The rear body of an M8 cable plug joins the contact carrier to the cable, seals the wires and gives the hand a hold. All positions are from the plug's mouth, running back.

- Carrier: a PA6 shank, Ø5.4, ending at 20, with a notch 1.1 deep from 16.5 to 18.5.
- Three Ø0.8 cores leave it on a 3.4 circle and close up to a 1.1 circle at 24, where the cable's jacket begins.
- Cable: Ø3, polyurethane jacket.
- A coupling sleeve ends at 13 and must be able to slide back 2, then stop.
- Loads: 60 N pull on the cable; 20 N sideways at 30.
- The cable bends where it leaves and must not kink.
- IP67 in coolant, -10 to 60 °C.
- At most 11 across, and 45 from the mouth.
- 50,000 a year.

TPU fuses to a polyurethane jacket, so one shot round the wired carrier can seal, anchor and form the grip. That settles insert moulding.

The body starts at 15, where it stops the sleeve after its 2 mm slide. It covers the shank's last 5 mm and fills the notch, which locks it against pull and twist. Behind the loose cores it holds 15 mm of jacket: 60 N / (π x 3 x 15) = 0.4 MPa.

The grip is Ø8.5 up to 30. Its front is plain; five ribs, Ø9.1 and 0.5 wide, start at 21 for the fingers.

From 30 to 39 the tail must bend. Five rings, between Ø8 and Ø7, are parted by 0.65 gaps that go down to Ø5.4. The thin places flex, and the rings limit how sharply. If the shank didn't bond, the notch would carry the pull at 18 MPa, so that joint should be pull-tested.

The seal needs that bond too. TPU doesn't fuse to PA6 as surely as to the jacket, and coolant that creeps 5 mm along the shank reaches the wire holes. So the TPU must be a grade made to bond to PA6, and mated plugs should be tested to IP67 after cycling between -10 and 60 °C, before the tool is released.

The model, in build123d:

```python
"""Overmould."""

from math import cos, radians, sin, tan
from build123d import *

SLEEVE_L = 13
SLEEVE_BORE = 6.3
CUP_D, CUP_BORE, CUP_MOUTH = SLEEVE_BORE - 0.1, 5.6, 5.85  # its lip seals on the socket's ring
SHANK_D, SLIDE = 5.4, 2  # sleeve and collar turn on the carrier's shank, and slide back while the pins are entered
PIN_CIRCLE = 3.4
PIN_ANGLES = {"1": 0, "3": 180, "4": 90}
CUP_DEPTH, MOUTH_L, DRAFT = 7, 0.5, 0.5
SHOULDER_AT = 9
CARRIER_L, NOTCH_AT, NOTCH_L, NOTCH_DEPTH = 20, 16.5, 2, 1.1  # the shank stiffens the grip, which keys into its notch
TAIL_AT = 10
TAIL_HOLE = 1.35
PIN_HOLE = 1.1
WIRE_HOLE = TAIL_HOLE + 2 * (CARRIER_L - TAIL_AT) * tan(radians(DRAFT))
GRIP_D, GRIP_AT, GRIP_END = 8.5, SLEEVE_L + SLIDE, 30
RIB_D, RIB_W, RIB_AT, RIB_PITCH, RIBS = 9.1, 0.5, 21, 1.8, 5
RING_DS, RING_W, RING_PITCH = (8, 7.4, 7.6, 7, 7), 1.15, 1.8
RELIEF_D = 5.4  # between the rings
PLUG_L = GRIP_END + len(RING_DS) * RING_PITCH
CABLE_D = 3
WIRE_D, WIRE_CIRCLE = 0.8, 1.1  # its cores
JACKET_AT = CARRIER_L + 4
UP = (Align.CENTER, Align.CENTER, Align.MIN)


def polar(d, angle, z):
    return Vector(d / 2 * cos(radians(angle)), d / 2 * sin(radians(angle)), z)


def make_carrier(cup_d=CUP_D):
    with BuildPart() as carrier:
        Cylinder(cup_d / 2, SHOULDER_AT, align=UP)
        Cylinder(SHANK_D / 2, CARRIER_L, align=UP)
        with BuildSketch(Plane.XY.offset(CUP_DEPTH)):
            Circle(CUP_BORE / 2)
        extrude(amount=-CUP_DEPTH, taper=-DRAFT, mode=Mode.SUBTRACT)
        Cone(CUP_MOUTH / 2, CUP_BORE / 2, MOUTH_L, align=UP, mode=Mode.SUBTRACT)
        with Locations([polar(PIN_CIRCLE, angle, TAIL_AT) for angle in PIN_ANGLES.values()]):
            Hole(PIN_HOLE / 2)
            Cone(TAIL_HOLE / 2, WIRE_HOLE / 2, CARRIER_L - TAIL_AT, align=UP, mode=Mode.SUBTRACT)
        with Locations((0, NOTCH_DEPTH - SHANK_D / 2, NOTCH_AT)):
            Box(SHANK_D, SHANK_D, NOTCH_L, align=(Align.CENTER, Align.MAX, Align.MIN), mode=Mode.SUBTRACT)
    return carrier.part


def make_insert():
    """The wired carrier as it lies in the overmould's tool: carrier, cores and jacket."""
    with BuildPart() as insert:
        add(make_carrier())
        for angle in PIN_ANGLES.values():
            with Locations(polar(PIN_CIRCLE, angle, CUP_DEPTH)):
                Cylinder(WIRE_HOLE / 2, CARRIER_L - CUP_DEPTH, align=UP)
            for d, z in ((PIN_CIRCLE, CARRIER_L), (WIRE_CIRCLE, JACKET_AT)):
                with BuildSketch(Plane(polar(d, angle, z))):
                    Circle(WIRE_D / 2)
            loft()
        with Locations((0, 0, JACKET_AT)):
            Cylinder(CABLE_D / 2, PLUG_L, align=UP)
    return insert.part


bands = [(GRIP_D, GRIP_AT, GRIP_END - GRIP_AT), (RELIEF_D, GRIP_END, PLUG_L - GRIP_END)]
bands += [(RIB_D, RIB_AT + i * RIB_PITCH, RIB_W) for i in range(RIBS)]
bands += [(d, GRIP_END + i * RING_PITCH - RING_W, RING_W) for i, d in enumerate(RING_DS, 1)]
with BuildPart() as overmould:
    with BuildSketch(Plane.XZ):
        for d, start, length in bands:
            with Locations((0, start)):
                Rectangle(d / 2, length, align=Align.MIN)
    revolve(axis=Axis.Z)
    add(make_insert(), mode=Mode.SUBTRACT)

result = overmould.part
```
